Two of these stand on the deck 6 mm apart and carry one solar wing of a toy rover. There are two wings, so we need 80,000 a year.

The wing has a flat ear on each side, 4.5 mm wide and 3 mm thick, that passes through the bracket. It weighs 9 g, with its centre of mass 30 mm outboard of the ears. It must stay level, and also raised by at least 30°, with nothing but the bracket to hold it; a child changes the setting by hand. Put the turning axis 8.3 mm above the deck and 0.8 mm inboard of the bracket's middle.

The deck is 3 mm thick with a slot 8.2 × 3.1 mm, long side across the rover, under the bracket's middle. A 2.2 × 6 mm tapping screw comes up through the slot. A side plate's face stands 7 mm outboard of that point.

The wing pulls down with 0.009 × 9.81 × 30 = 2.6 mN m. Friction on wood will not hold that for long, so the opening is shaped as a catch.

The ear measures 5.4 mm corner to corner and turns in a 5.6 mm round hole. Two notches, 3.15 mm wide, lead out of it. One runs outward, level, to 5 mm from the axis and grips 2.7 mm of the ear. The other runs inward and 40° down, to 4.5 mm, and grips 2.2 mm; with some 4° of play the wing still stands at about 36°. In both, the wing's weight jams the ear and does not pull it out.

Laser-cut 3 mm plywood makes this opening without tooling. The bracket is 14 mm wide with a round top, which leaves 1.7 mm of wood at the tightest notch corner. Its 8 mm tab has a slit for a screw from below.

The part in CadQuery (millimetres):

```python
"""Hinge bracket. x points outward, toward the wing; y is the height above the deck."""

import cadquery as cq

PLY = 3  # basswood plywood, one sheet for every wooden piece; the slots follow the thickness of each batch
TAB = 8  # the deck's slot is 0.2 longer
TAB_SHORT = 0.3  # a screwed tab ends within its slot, so that the head bears on the slotted plate
SCREW_L = 6
SLIT_W, SLIT_L = 1.6, SCREW_L + 0.5
TAB_LEAD = 0.4  # the corners of tabs are cut back as a lead-in
BRACKET_W = 14
HINGE_H, HINGE_IN = 8.3, 0.8  # the round hole lies inboard of the bracket's middle
PIVOT_D = 5.6  # the ear turns on its corners in it, with 0.2 of play
NOTCH_W = PLY + 0.15
LEVEL_NOTCH, LEVEL_NOTCH_DROP = 5, 0.2  # pulled outward, the ear locks the wing level: the notch grips 2.7 of it
RAISED_NOTCH, WING_RAISED = 4.5, 40  # pushed inward, it locks the wing raised: the notch grips 2.2 of it
ABOVE = (True, False, False)
OUTWARD = (False, True, False)


def plain_tab(width, length=PLY):
    """A tab below y = 0."""
    return (
        cq.Workplane("XY", origin=(0, -length, 0))
        .box(width, length, PLY, centered=ABOVE)
        .edges("|Z and <Y")
        .chamfer(TAB_LEAD)
    )


def screwed_tab(width):
    """A tab, and the slit in it that the screw cuts into."""
    slit = cq.Workplane("XY", origin=(0, -PLY, 0)).box(SLIT_W, SLIT_L, PLY, centered=ABOVE)
    return plain_tab(width, PLY - TAB_SHORT), slit


tab, slit = screwed_tab(TAB)
pivot = cq.Workplane("XY").center(-HINGE_IN, HINGE_H).circle(PIVOT_D / 2).extrude(PLY)
raised_notch = (
    cq.Workplane("XY")
    .box(RAISED_NOTCH, NOTCH_W, PLY, centered=OUTWARD)
    .rotate((0, 0, 0), (0, 0, 1), 180 + WING_RAISED)
    .translate((-HINGE_IN, HINGE_H, 0))
)
level_notch = (
    cq.Workplane("XY")
    .box(LEVEL_NOTCH, NOTCH_W, PLY, centered=OUTWARD)
    .translate((-HINGE_IN, HINGE_H - LEVEL_NOTCH_DROP, 0))
)

bracket = (
    cq.Workplane("XY")
    .moveTo(-BRACKET_W / 2, 0)
    .lineTo(BRACKET_W / 2, 0)
    .lineTo(BRACKET_W / 2, HINGE_H)
    .threePointArc((0, HINGE_H + BRACKET_W / 2), (-BRACKET_W / 2, HINGE_H))
    .close()
    .extrude(PLY)
    .union(tab)
    .cut(pivot)
    .cut(raised_notch)
    .cut(level_notch)
    .cut(slit)
)

result = bracket
```
